Hospital staff push and steer a 320 kg robot cart by a bar at its stern, 300 carts a year. The bar is fixed through a 3 mm sheet panel to the edge of a steel plate, 770 to 790 mm above the floor, which has M8 threads at 150 and 175 mm either side of the middle, 780 high. The deck's top lies at 842 mm and its sides are about 240 mm from the middle; they end 7 mm behind the panel, and the bar should carry their line on. A tray, 4 mm above the deck, overhangs the panel by 45 mm, and slides out 120 mm further. The bar may stand out 130 mm behind the panel. It must bear 500 N in any direction, including somebody leaning on it, leave room for gloved hands, and have no pockets that hold dirt.

Bar, arms and fixing pads in one smooth piece call for a casting, and 300 a year for a sand mould. A356 is painted white with the body.

The bar ends 117 mm behind the panel and is about 31 × 28 mm. The opening in front of it is 396 mm wide and 86 deep; with the tray in, 41 of that is open above, enough for gloved fingers. Whenever the tray is moved, its lower edge passes only 4 mm above the bar, and can pinch fingers that hold it: the cart is pushed only with the tray in, nobody holds the bar while the tray is moved, and a label on the tray must say both. If 500 N rest on its middle, the moment is about 54 N·m; over 31 × 28² / 6 = 4,050 mm³ that is 13 MPa, and under 20 with the rounded edges.

The arms deepen from 28 mm at the bar to about 54 at the panel, where the moment is greatest. Two pads, 84 mm wide, carry two M8 screws each. They are cast 4 mm proud and milled flat to 14 mm, with 17 mm spot faces under the heads. A slot of 1.5 mm is left between the deck's end and the arms, a gap of 8 mm between the pads' tops and the deck's underside, and one of 8.5 mm, open below, between the arms' ends and the panel outside the pads. Left open, all three would hold dirt, which the brief rules out, so they are closed with neutral-curing silicone sealant when the handle is fitted, and smoothed off. The gap that is open below is 50 mm deep, and a foam cord is pressed into it first, to back the sealant. Whenever the handle comes off, the sealant is cut, and must be renewed.

The mould parts at 818 mm height, and the walls lean 2° away from it, those of the pads 1.1°. The fingers close round the lower edges of bar and arms, and sharp ones would cut into them. They are rounded to a radius of 3 mm, which ends just below the parting. The underside is one curve of 300 mm radius, so that the rounding runs from arm to arm without a corner.

The part in FreeCAD (millimetres):

```python
"""Handle. z is the height over the floor, y = 0 the cart's middle, and x = -788 the panel's outer face; -x points away from the cart."""

import math
import FreeCAD as App
import Part
from FreeCAD import Vector

CLEAR = {2: 2.4, 2.5: 2.9, 3: 3.4, 4: 4.5, 5: 5.5, 6: 6.6, 8: 9, 10: 11, 12: 13.5}


def outline(corners, z, inset=0):
    """A closed wire at height z round corners (x, y, radius), given counterclockwise, with its sides moved in by inset."""
    points = [Vector(x, y, z) for x, y, r in corners]
    runs = []
    for i, (x, y, r) in enumerate(corners):
        a = (points[i] - points[i - 1]).normalize()
        b = (points[(i + 1) % len(points)] - points[i]).normalize()
        na, nb = Vector(0, 0, 1).cross(a), Vector(0, 0, 1).cross(b)
        corner = points[i] + (na + nb) * (inset / (1 + na.dot(nb)))
        if not r:
            runs.append([corner])
            continue
        turn = 1 if a.cross(b).z > 0 else -1
        radius = r - turn * inset
        reach = radius * math.tan(a.getAngle(b) / 2)
        start, end = corner - a * reach, corner + b * reach
        centre = start + na * (turn * radius)
        runs.append([start, centre + (corner - centre).normalize() * radius, end])
    edges = []
    for i, run in enumerate(runs):
        edges.append(Part.LineSegment(runs[i - 1][-1], run[0]).toShape())
        if len(run) == 3:
            edges.append(Part.Arc(*run).toShape())
    return Part.Wire(edges)


def tapered(corners, z, height, taper):
    """A solid from z to z + height whose walls lean in by taper degrees."""
    inset = abs(height) * math.tan(math.radians(taper))
    return Part.makeLoft([outline(corners, z), outline(corners, z + height, inset)], True, True)


STERN_DECK_Z = 842
STERN_X = -795
PANEL_X = -788
HANDLE_SCREWS = [(y * across, 780) for y in (-1, 1) for across in (150, 175)]
HANDLE_END, HANDLE_BAR, HANDLE_PAD = -905, 27, 14
HANDLE_UNDER_R, HANDLE_EDGE_R = 300, 3  # the long curve of the underside, and the rounding of its edges


def handle_body(stock=0):
    """It carries the deck's walls on round the stern; two pads reach down to the frame. Its walls lean in from the parting."""
    root, parting = STERN_X - 1.5, STERN_DECK_Z - HANDLE_BAR + 3  # sealant fills the slot between the root and the deck
    half = [(root, 238, 0), (-870, 226, 30), (HANDLE_END + 8, 205, 30), (HANDLE_END, 110, 30)]
    inner = HANDLE_END + HANDLE_BAR + 4
    plan = half + [(x, -y, r) for x, y, r in half[::-1]]
    plan += [(root, -198, 0), (inner, -198, 22), (inner, 198, 22), (root, 198, 0)]

    handle = tapered(plan, parting, STERN_DECK_Z - parting, 2)
    rim = [e for e in handle.Edges
           if e.CenterOfMass.z > STERN_DECK_Z - 0.01 and e.CenterOfMass.x < root - 3]
    handle = handle.makeFillet(9, rim)
    handle = handle.fuse(tapered(plan, parting, -35, 2)).removeSplitter()

    handle = handle.cut(Part.makeCylinder(
        HANDLE_UNDER_R, 600,
        Vector(HANDLE_END - 17, 300, parting - 2.5 - HANDLE_UNDER_R), Vector(0, -1, 0)))
    underside = max((f for f in handle.Faces if isinstance(f.Surface, Part.Cylinder)), key=lambda f: f.Area)
    handle = handle.makeFillet(HANDLE_EDGE_R, [e for e in underside.Edges if e.CenterOfMass.x < root - 3])  # the fingers close here; it ends below the parting

    for side in (-1, 1):
        x0, x1 = PANEL_X - HANDLE_PAD, PANEL_X + stock
        y0, y1 = side * 178 - 42, side * 178 + 42
        r = 1.5 + stock / 2 if stock else 3
        pad = [(x0, y0, r), (x1, y0, r), (x1, y1, r), (x0, y1, r)]
        handle = handle.fuse(tapered(pad, parting, 12, 1.1)).removeSplitter()
        handle = handle.fuse(tapered(pad, parting, -52, 1.1)).removeSplitter()
    return handle


def handle_holes():
    return [Part.makeCylinder(CLEAR[8] / 2, HANDLE_PAD + 2, Vector(PANEL_X - HANDLE_PAD - 1, y, z), Vector(1, 0, 0))
            for y, z in HANDLE_SCREWS]


def handle_spot_faces():
    return [Part.makeCylinder(17 / 2, 2 + 1, Vector(PANEL_X - HANDLE_PAD - 1, y, z), Vector(1, 0, 0))
            for y, z in HANDLE_SCREWS]


def make_handle():
    handle = handle_body(4)
    handle = handle.cut(Part.makeBox(10, 500, 200, Vector(PANEL_X, -250, 700)))
    for hole in handle_holes() + handle_spot_faces():
        handle = handle.cut(hole)
    return handle.removeSplitter()


result = make_handle()
Part.show(result)
```
